Design the floor of a drone's nose bay, which holds the electronics. It must keep out a hose-down (IP65).

Datum: craft's middle, underside of the frame beams; nose toward −y. Points are (x, y).
- Beams: 30 mm wide, centred at x ±159, ending at y −280. M4 threads at (±159, −250), and in the cross member at (±60, −193).
- Cross member: between the beams, flush with their underside, from y −178 to −204, and to −214 outside x ±108.
- Sponge: 4 mm thick on each beam's end, from x ±168.5 to ±175, for the floor's side walls to press on.
- Leg plates: under the beams, outside x ±153 back from y −237, and outside x ±144 back from y −204.
- Canopy: drops over the front. Inside, 38 mm up, it is 343.8 mm wide and ends at y −400.9. Its front corners are cut off there from (±171.9, −313.3) to (±132, −400.9), and rounded at 21 and 27 mm. Two M3 screws hold its face at x ±18, 32 mm up.
- Electronics plate: 15 mm up, 2.9 mm tapping screws at (±66, −222), (±66, −338).
- Pump bracket, 1.2 kg, below: M4 at (±126, −232), (±126, −268).
- Camera bracket below: M4 at (±7, −341).
- Grommet holes: 24 mm at (0, −300), 30 mm at (±142, −312). Vent: 8 mm at (−40, −325).

Sun and chemicals. 400 a year.

Floor, front wall, screw bosses and sealing faces all come in one injection moulding. ASA stands the sun. The wall is 2.5 mm, with 1° of draft.

Under the beams the tray is only a flat floor, notched round the leg plates. A 1 mm rebate there takes a 1.5 mm sponge gasket, which the screws squeeze by a third. Ahead of the beams' ends the walls rise to 38 mm, 0.2 mm inside the canopy. The last 6 mm above that step in by 1.2 mm, to carry a sponge strip that the canopy wedges as it comes down.

Four hollow bosses bring the electronics plate to its 15 mm and take the tapping screws directly. The front wall has a thicker pad for two M3 heat-set inserts, since the canopy comes off for service and threads in plastic would wear. Their holes are drilled after moulding, because they lie across the mould's pull. The floor ramps up toward the nose.

Eight holes would miss IP65 if they were left bare. The six bracket screws pass through 4.5 mm holes inside the gasket, with a gap of 0.25 mm all round. Each therefore has an M4 sealing washer, 8 mm across, on the floor inside the bay, under its head or nut; it takes 1 mm of the screw's length. The two insert holes run right through the 4 mm pad, below the sponge strip, so a dab of neutral silicone closes each insert's inner end. It cures before the canopy's screws go in, and they end short of it. Blind holes would need a pad of some 6 mm, which would sink and hold voids beside a 2.5 mm wall.

CAD program (build123d, mm):

```python
"""Nose tray. x and y run from the craft's middle; the underside of the beams lies at z = 477."""

from collections import namedtuple
from functools import cache
from math import cos, radians, sin, tan
from build123d import *

X = Vector(1, 0, 0)
Z = Vector(0, 0, 1)
SIDES = (1, -1)
G_EIGHTH, G_QUARTER = 9.73, 13.16  # pipe threads G1/8 and G1/4
PITCH = {3: 0.5, 4: 0.7, 5: 0.8, 6: 1, 8: 1.25, 10: 1.5, 12: 1.5, G_EIGHTH: 0.907, G_QUARTER: 1.337}  # M12 is the fine one
CLEAR = {3: 3.4, 4: 4.5, 5: 5.5, 6: 6.6, 8: 8.4}
Bore = namedtuple("Bore", "at along d depth kind", defaults=["through"])  # kind: through, blind, tapped, blind tapped, reamed, blind reamed


def both(half):
    """A symmetric outline from its right half."""
    return half + [(-p[0], *p[1:]) for p in reversed(half)]


def oblong(w, h, r=0, x=0, y=0):
    return [(x + i * w / 2, y + j * h / 2, r) for i, j in ((1, -1), (1, 1), (-1, 1), (-1, -1))]


ARM_Z = 512
BEAM_W = 30
BEAM_H = 70
BEAM_WALL = 4
BEAM_X = 159
BEAM_END = 280
BEAM_IN, BEAM_OUT = BEAM_X - BEAM_W / 2, BEAM_X + BEAM_W / 2
DECK_LO, DECK_HI = ARM_Z - BEAM_H / 2, ARM_Z + BEAM_H / 2
BOLT_Y = (200, 260)
CROSS_DEPTH = 36
CROSS_FLANGE = 26
CROSS_BOLT = 22
CROSS_SCREW = 15
WEB_Y = {end: y - CROSS_BOLT for end, y in zip((-1, 1), BOLT_Y)}  # nose, tail
FLANGE_Y = {end: end * (y + CROSS_SCREW) for end, y in WEB_Y.items()}
FOOT_NOTCH = (153, 204)
DELIVERY_D = 8
WALL = 2.5
DRAFT = 1
COVER_HALF = 175
COVER_BASE = 480
COVER_PLAN = {-1: both([(COVER_HALF, -WEB_Y[-1], 9), (COVER_HALF, -314, 24), (134, -404, 30)])[::-1], 1: both([(COVER_HALF, WEB_Y[1], 9), (COVER_HALF, 391, 55)])}
COVER_END, COVER_LIP = {-1: 404, 1: 391}, {-1: 503, 1: 500}
PANEL_SCREW = (18, 6)
TRAY_TOP, TRAY_RAMP, TRAY_CHIN, TRAY_SCREW_Y, TRAY_SCREW_X = 515, 354, 490, 250, 60
TRAY_FLOOR, BOSS_TOP = DECK_LO - WALL, 492
SPONGE_T = 4
SKIRT_EDGE = BEAM_END + 2.55
SKIRT_DRAFT = 0.55
TRAY_GASKET_W = 6
TRAY_REBATE = 1
RIM_SEAL, RIM_STEP = (2, 6), 1.2  # a strip round the tray's stepped rim, which the cover's draft wedges as it goes on
BREATHER_AT = (-40, -325)
BREATHER_HOLE = 8
BOSSES = {-1: [(x, y) for x in (-66, 66) for y in (-222, -338)], 1: [(x, y) for x in (-94, 94) for y in (292, 348)]}
HOSE_AT, HOSE_PITCH, LEAD_PITCH = (142, -312), 15, 8
_x, _y = LEAD_PITCH / 2, HOSE_PITCH / 2
GROMMET_KINDS = {"Grommet": (24, [(-_x, _x, 3), (_x, _x, 3), (-_x, -_x, 4), (_x, -_x, 4)]), "Tail grommet": (24, [(-_x, -_x, 3), (_x, -_x, 3)]), "Hose grommet": (30, [(0, -_y, DELIVERY_D), (0, _y, DELIVERY_D)])}  # the hole, and what pierces the membrane
GROMMETS = {-1: [("Grommet", 0, -300), *[("Hose grommet", side * HOSE_AT[0], HOSE_AT[1]) for side in SIDES]], 1: [("Tail grommet", -60, 280)]}
BOARD_T = 2
BUS_T = 3
TANK_Y = -36
OUTLET_Z = 145
OUTLET_Y = -92
LID_L = 174
LATCH_PIN = (-LID_L / 2 - 5, 729)
CRADLE_Z = 308
CRADLE_T = 2
PLUG_Y = 262
PLUG_SIZE = (100, 22)
RACK_T = 3
RACK_Y = (-284, -216)
RACK_GAP = 15
RACK_SCREW_X = 126
RACK_SCREW_Y = (-232, -268)
RACK_TOP = TRAY_FLOOR - RACK_GAP
CAMERA_Y = 327
MOUNT_T = 2
MOUNT_SCREWS = [(-7, 341), (7, 341)]
RADAR_FACE = 12.5


def neighbours(points):
    return zip(points[-1:] + points[:-1], points, points[1:] + points[:1])


def area(points):
    return sum(b[0] * c[1] - c[0] * b[1] for _, b, c in neighbours(points)) / 2


def rounding(a, b, c):
    """The start, middle and end of the arc at the corner b, or the corner itself if it has no radius."""
    p, r = Vector(*b[:2]), b[2] if len(b) > 2 else 0
    u, v = (Vector(*a[:2]) - p).normalized(), (Vector(*c[:2]) - p).normalized()
    half = radians(u.get_angle(v)) / 2
    return (p + u * (r / tan(half)), p + (u + v).normalized() * (r / sin(half) - r), p + v * (r / tan(half))) if r > 0 else (p,)


def outline(points):
    """A face through the corners (x, y) or (x, y, radius)."""
    corners = [rounding(*three) for three in neighbours(list(points if area(points) > 0 else points[::-1]))]
    edges = []
    for _, here, after in neighbours(corners):
        edges += [Edge.make_three_point_arc(*here)] if len(here) == 3 else []
        edges += [Edge.make_line(here[-1], after[0])] if (here[-1] - after[0]).length > 1e-6 else []
    return Face(Wire(edges))


def inset(points, by):
    """The corners of the same outline, drawn further in."""
    way, moved = 1 if area(points) > 0 else -1, []
    for a, b, c in neighbours(list(points)):
        u, v = Vector(b[0] - a[0], b[1] - a[1]).normalized(), Vector(c[0] - b[0], c[1] - b[1]).normalized()
        p = Vector(*b[:2]) + Z.cross(u + v) * (way * by / (1 + u.dot(v)))
        convex = 1 if u.cross(v).Z * way > 0 else -1
        moved.append((p.X, p.Y, max(b[2] - convex * by, 0.3) if len(b) > 2 and b[2] else 0))
    return moved


def prism(sketch, low, high, plane=Plane.XY, mode=Mode.ADD):
    """Extrudes a face, or a list of corners, between two heights over a plane."""
    face = outline(sketch) if isinstance(sketch, list) else sketch
    return extrude(plane.offset(low) * face, high - low, dir=plane.z_dir, mode=mode)


def cut(sketch, low, high, plane=Plane.XY):
    return prism(sketch, low, high, plane, Mode.SUBTRACT)


def drafted(corners, start, end, angle=DRAFT, plane=Plane.XY, mode=Mode.ADD):
    """An extrusion that narrows from start to end."""
    narrow = inset(corners, abs(end - start) * tan(radians(angle)))
    return loft([plane.offset(start) * outline(corners), plane.offset(end) * outline(narrow)], ruled=True, mode=mode)


def turned(profile, at=(0, 0, 0), mode=Mode.ADD):
    """Revolves (radius, height) corners about an upright axis."""
    return revolve(Pos(at) * (Plane.XZ * outline(profile)), Axis(at, Z), mode=mode)


def drill(bores):
    """Holes from their mouths; a blind thread has its pilot three pitches deeper."""
    tools = []
    for b in bores:
        at, lead = Vector(b.at), 0 if "blind" in b.kind else 1
        tools.append(Solid.make_cylinder(b.d / 2, b.depth + 1 + lead, Plane(at - b.along, z_dir=b.along)))
        if b.kind == "blind tapped":
            tools[-1] += Solid.make_cylinder((b.d - PITCH[b.d]) / 2, b.depth + 3 * PITCH[b.d], Plane(at, z_dir=b.along))
    add(tools, mode=Mode.SUBTRACT)


def place(origin, z=Z, x=None):
    return Plane(origin, x_dir=x, z_dir=z).location


def spot(frame, *point):
    return (frame * Pos(*point)).position


def way(frame, direction):
    return spot(frame, direction) - frame.position


def skirt_edge(run):
    """The edge of a cover or tray that faces the beams' ends, so far along its draft."""
    return SKIRT_EDGE + run * tan(radians(SKIRT_DRAFT))


def panel_frame(end):
    """On the end face of a cover, at the middle of its lower edge: y up, z outward."""
    out = Vector(0, end * cos(radians(DRAFT)), sin(radians(DRAFT)))
    return place((0, end * (COVER_END[end] - (COVER_LIP[end] - COVER_BASE) * tan(radians(DRAFT))), COVER_LIP[end]), out, X * -end)


TRAY_IN = WALL + 0.2 + (TRAY_TOP - COVER_BASE) * tan(radians(DRAFT))
RIM_TOP = TRAY_TOP + RIM_SEAL[1]


def tray_rim(end, by):
    """The outline of a tray at its shoulder, drawn further in."""
    return inset([(x, end * (WEB_Y[end] - 10) if abs(y) == WEB_Y[end] else y, r) for x, y, r in COVER_PLAN[end]], TRAY_IN + by)


def tray_body(end, wall):
    """A tray filled to its shoulder; with a wall, the room inside it."""
    top, tip = RIM_TOP if wall else TRAY_TOP, COVER_END[end] - TRAY_IN
    keel = [(0, TRAY_FLOOR + wall), (TRAY_RAMP - 0.2 * wall, TRAY_FLOOR + wall, 20), (tip, TRAY_CHIN + 1.08 * wall), (tip, top), (0, top)]
    with BuildPart() as part:
        drafted(tray_rim(end, wall - (top - TRAY_TOP) * tan(radians(DRAFT))), top, TRAY_FLOOR - 1)
        prism([(end * p[0], *p[1:]) for p in keel], -200, 200, Plane.YZ, Mode.INTERSECT)
    return part.part


def tray_screws(end):
    return [Bore((side * x, y, TRAY_FLOOR), Z, CLEAR[4], WALL) for side in SIDES for x, y in ((BEAM_X, end * TRAY_SCREW_Y), (TRAY_SCREW_X, FLANGE_Y[end]))]


RACK_SCREWS = [Bore((side * RACK_SCREW_X, y, DECK_LO), -Z, CLEAR[4], WALL) for side in SIDES for y in RACK_SCREW_Y]  # these and the camera's screws have sealing washers on the floor inside the bay
INSERT_D = 4  # the holes run through the pad, and silicone closes them behind the inserts


def tray_pilots(end):
    frame = panel_frame(end)
    return [Bore(spot(frame, side * PANEL_SCREW[0], PANEL_SCREW[1], -WALL), way(frame, -Z), INSERT_D, 5) for side in SIDES]


def tray_plan(end):
    x, y = FOOT_NOTCH[0] - 0.5, FOOT_NOTCH[1] + 2
    back = [(BEAM_IN - 2, WEB_Y[end] + 2, 3), (BEAM_IN - 2, y, 3), (x, y, 2), (x, 239, 3), (200, 239)] if end < 0 else [(200, WEB_Y[end] + 2)]
    return [(p[0], end * p[1], *p[2:]) for p in both(back + [(200, 420)])]


def tray_gasket_plan(end):
    """Under the cross member's flange and the beams, to their ends."""
    w, flange, corner, inner, outer = TRAY_GASKET_W, WEB_Y[end] + CROSS_FLANGE, WEB_Y[end] + CROSS_DEPTH, BEAM_IN - 10, BEAM_IN + 1
    half = [(inner + w, flange - w), (inner + w, corner - w), (outer + w, corner - w), (outer + w, BEAM_END - w), (BEAM_OUT - 2, BEAM_END - w), (BEAM_OUT - 2, BEAM_END), (outer, BEAM_END), (outer, corner), (inner, corner), (inner, flange)]
    return [(x, end * y) for x, y in half + [(-x, y) for x, y in reversed(half)]]


_x, _z = BEAM_OUT - BEAM_WALL, DECK_HI + SPONGE_T


@cache
def tray_moulding(end):
    holes = [(x, end * y, CLEAR[4]) for x, y in MOUNT_SCREWS] + [(x, y, GROMMET_KINDS[kind][0]) for kind, x, y in GROMMETS[end]] + [(*BREATHER_AT, BREATHER_HOLE)] * (end < 0)
    with BuildPart() as part:
        add(tray_body(end, 0))
        drafted(tray_rim(end, RIM_STEP), TRAY_TOP, RIM_TOP)
        add(tray_body(end, WALL), mode=Mode.SUBTRACT)
        cut([(0, DECK_LO), (end * SKIRT_EDGE, DECK_LO), (end * skirt_edge(RIM_TOP - DECK_LO), RIM_TOP), (0, RIM_TOP)], -200, 200, Plane.YZ)
        prism(tray_plan(end), TRAY_FLOOR, RIM_TOP, mode=Mode.INTERSECT)
        cut(tray_gasket_plan(end), DECK_LO - TRAY_REBATE, DECK_LO)
        for x, y in BOSSES[end]:
            turned([(0, DECK_LO), (3.4, DECK_LO), (3.1, BOSS_TOP), (1.2, BOSS_TOP), (1.05, DECK_LO + 1), (0, DECK_LO + 1)], (x, y, 0))
        wall_y = end * (COVER_END[end] - TRAY_IN - WALL)
        drafted(oblong(56, 3.6, 0, 0, wall_y), TRAY_CHIN + 1, TRAY_TOP, 0.6)  # pad for the panel's screws
        drill(tray_screws(end) + RACK_SCREWS * (end < 0) + [Bore((x, y, DECK_LO), -Z, d, WALL) for x, y, d in holes])
    return part.part


def tray(end):
    with BuildPart() as part:
        add(tray_moulding(end))
        drill(tray_pilots(end))
    return part.part


@cache
def make_nose_tray():
    return tray(-1)


BOARD_TOP = BOSS_TOP + BOARD_T
_y, _z = PLUG_Y + PLUG_SIZE[1] / 2 + BUS_T / 2, BOARD_TOP + BUS_T / 2
_y, _z = LATCH_PIN
ELBOW_OUT = 26
ELBOW_REACH = 14
_y, _z = TANK_Y + OUTLET_Y - ELBOW_OUT, OUTLET_Z + ELBOW_REACH
_x, _z = BEAM_IN - CRADLE_T / 2, CRADLE_Z - CRADLE_T / 2
_y, _z = (RACK_Y[0] + RACK_T / 2, RACK_Y[1] - RACK_T / 2), RACK_TOP - RACK_T / 2
_y, _z = CAMERA_Y - MOUNT_T / 2, TRAY_FLOOR - MOUNT_T / 2
_y = RADAR_FACE + MOUNT_T / 2

result = make_nose_tray()
```
